A robot tool's wiring meets in this box, which hangs under a flat plate by four M5 screws on a 90 x 50 mm pattern. Datum is the pattern's centre, with the long side along x.

It holds a 130 x 60 x 1.6 mm circuit board, fixed by M3 screws on 120 x 50 mm, with parts on the side away from the plate. One long wall carries a 25 mm socket with a flat 11.7 mm from its centre. It must look out past the plate's edge, 39 mm from datum. The opposite wall takes two 16 mm cable glands at x = ±66. Put all three 27 mm below the plate.

Rails limit the box to x = ±110. On the gland side, screw heads limit it to 54 mm. Below, 100 mm is free. It must keep out dust and have a removable clear lid. We need 40 a year.

At 40 a year a mould would never pay, and milling this much hollow would waste most of a block. So the box is printed in PA12 powder, open side up, with posts, brim and seal groove in one piece.

The body is 170 x 84 x 54 mm, with 3 mm walls and a 4 mm floor. Its socket wall stands 42 mm from datum, just past the plate's edge. Four posts lift the board 13 mm, clear of the M5 heads under it.

A brim, 10 mm wide and 7 mm thick, surrounds the opening. It makes the box 190 x 104 mm, so it stays 2 mm inside the screw-head limit. A groove 2 mm deep in the brim takes a 3 mm foam cord, which the lid squeezes by a third. Eight lid screws sit outside the cord, so their holes cannot leak inward.

Threads in PA12 wear out, so all M3 holes are 4 mm wide for metal inserts. The socket's hole has a matching flat, which stops it from turning.

CAD program (CadQuery, mm):

```python
"""Junction box. z = 0 lies against the top plate. The glands are in the +y wall, the robot's socket in the other."""

import math

import cadquery as cq

CLEARANCE = {3: 3.4, 4: 4.5, 5: 5.5, 6: 6.6, 8: 9, 10: 11, 12: 13.5}
BOX_L = 170
BOX_W = 84
BOX_H = 54
BOX_WALL = 3
BOX_FLOOR = 4
BOX_R = 6
BRIM_W = 10
BRIM_T = 7
CORD_OUT = 0.5
CORD_GROOVE = (3.6, 2)
BOX_SCREWS = (90, 50)
BOARD_SCREWS = (120, 50)
LID_PITCH = 66
LID_OUT = 6
LID_HOLES = [(k * LID_PITCH, s * (BOX_W / 2 + LID_OUT)) for s in (-1, 1) for k in (-1, 0, 1)] + [(s * (BOX_L / 2 + LID_OUT), 0) for s in (-1, 1)]
BOARD_Z = 13
GLAND_D = 16
GLAND_X = 66
GLAND_Z = 27
SOCKET_D = 25
SOCKET_FLAT = 11.7


def grid(size):
    return [(a * size[0] / 2, b * size[1] / 2) for a, b in ((-1, -1), (1, -1), (1, 1), (-1, 1))]


def level(z):
    return cq.Workplane("XY", origin=(0, 0, z))


def box_block(out, z, height):
    """A block with the box's outline, so far outside its wall, from z up."""
    return (
        level(z)
        .rect(BOX_L + 2 * out, BOX_W + 2 * out)
        .extrude(height)
        .edges("|Z")
        .fillet(BOX_R + out)
    )


wall = box_block(0, 0, BOX_H)
brim = box_block(BRIM_W, BOX_H - BRIM_T, BRIM_T)
room = box_block(-BOX_WALL, BOX_FLOOR, BOX_H)
groove = box_block(CORD_OUT + CORD_GROOVE[0] / 2, BOX_H - CORD_GROOVE[1], CORD_GROOVE[1]).cut(
    box_block(CORD_OUT - CORD_GROOVE[0] / 2, BOX_H - CORD_GROOVE[1], CORD_GROOVE[1])
)
posts = level(0).pushPoints(grid(BOARD_SCREWS)).circle(4).extrude(BOARD_Z)

part = wall.union(brim).cut(room).cut(groove).union(posts)
for spots, height in ((LID_HOLES, BOX_H), (grid(BOARD_SCREWS), BOARD_Z)):
    part = part.copyWorkplane(level(height)).pushPoints(spots).hole(4, BRIM_T)
part = part.copyWorkplane(level(BOX_FLOOR)).pushPoints(grid(BOX_SCREWS)).hole(CLEARANCE[5])

socket_r = SOCKET_D / 2 + 0.3
flat_x = SOCKET_FLAT + 0.3
flat_z = math.sqrt(socket_r**2 - flat_x**2)
socket = (
    cq.Workplane("XZ", origin=(0, BOX_WALL - BOX_W / 2, GLAND_Z))
    .moveTo(flat_x, -flat_z)
    .lineTo(flat_x, flat_z)
    .threePointArc((-socket_r, 0), (flat_x, -flat_z))
    .close()
    .extrude(BOX_WALL)
)
glands = (
    cq.Workplane("XZ", origin=(0, BOX_W / 2, GLAND_Z))
    .pushPoints([(s * GLAND_X, 0) for s in (-1, 1)])
    .circle((GLAND_D + 0.6) / 2)
    .extrude(BOX_WALL)
)

result = part.cut(socket).cut(glands)
```
